The window of a dial gauge closes the front against bench dust and must not touch the hands. It sits in a bezel with a 54.2 mm bore, on a ring whose front face, 52 mm in inside diameter, is the datum. The hand's hub can come within 0.2 mm behind that face, and a fingertip may rest on the middle with 5 N. In front, a marker ring lies 1.5 mm above the datum and hides everything beyond 26 mm radius. The scale behind must be read without distortion. We need 8,000 a year.

Clear, flat and light points to acrylic, injection moulded between polished faces.

Thickness is settled by the fingertip. For a disc resting on its rim, the sag is about 0.52 × 5 × 26² / (3,000 × t³). At 1.4 mm that is 0.21 mm, about 0.01 mm more than the room over the highest hub; at 1.0 mm it would be 0.59 mm. The marker ring leaves hardly any room for a thicker window, so I accept a light touch in the worst case.

The rim is 54.3 mm, 0.1 mm tight in the bezel, so it holds without glue and keeps most dust out. A 0.3 mm chamfer on the rear edge starts the press.

The gate sits on a flat of the rim, 0.55 mm clear of the bore. Its stub cannot push the window off centre, and the flat, 26.55 mm from the middle, stays hidden under the marker ring.

The model, in CadQuery:

```python
"""Crystal. Pressed into its seat, onto the dial ring."""

import cadquery as cq

PLASTIC_PRESS = 0.1
CRYSTAL_SEAT = 54.2
CRYSTAL_T = 1.4
CRYSTAL_EDGE = 0.3
GATE_ROOM = 0.55  # between the bezel and a flat on the rims of dial ring and crystal, for the vestige of the gate
GATE_FLAT = CRYSTAL_SEAT / 2 - GATE_ROOM

crystal = (
    cq.Workplane("XY")
    .circle((CRYSTAL_SEAT + PLASTIC_PRESS) / 2)
    .extrude(CRYSTAL_T)
    .faces("<Z")
    .edges()
    .chamfer(CRYSTAL_EDGE)
)
gate = (
    cq.Workplane("YZ")
    .workplane(offset=GATE_FLAT)
    .rect(CRYSTAL_SEAT, 4 * CRYSTAL_T)
    .extrude(2 * GATE_ROOM + PLASTIC_PRESS)
)

result = crystal.cut(gate)
```
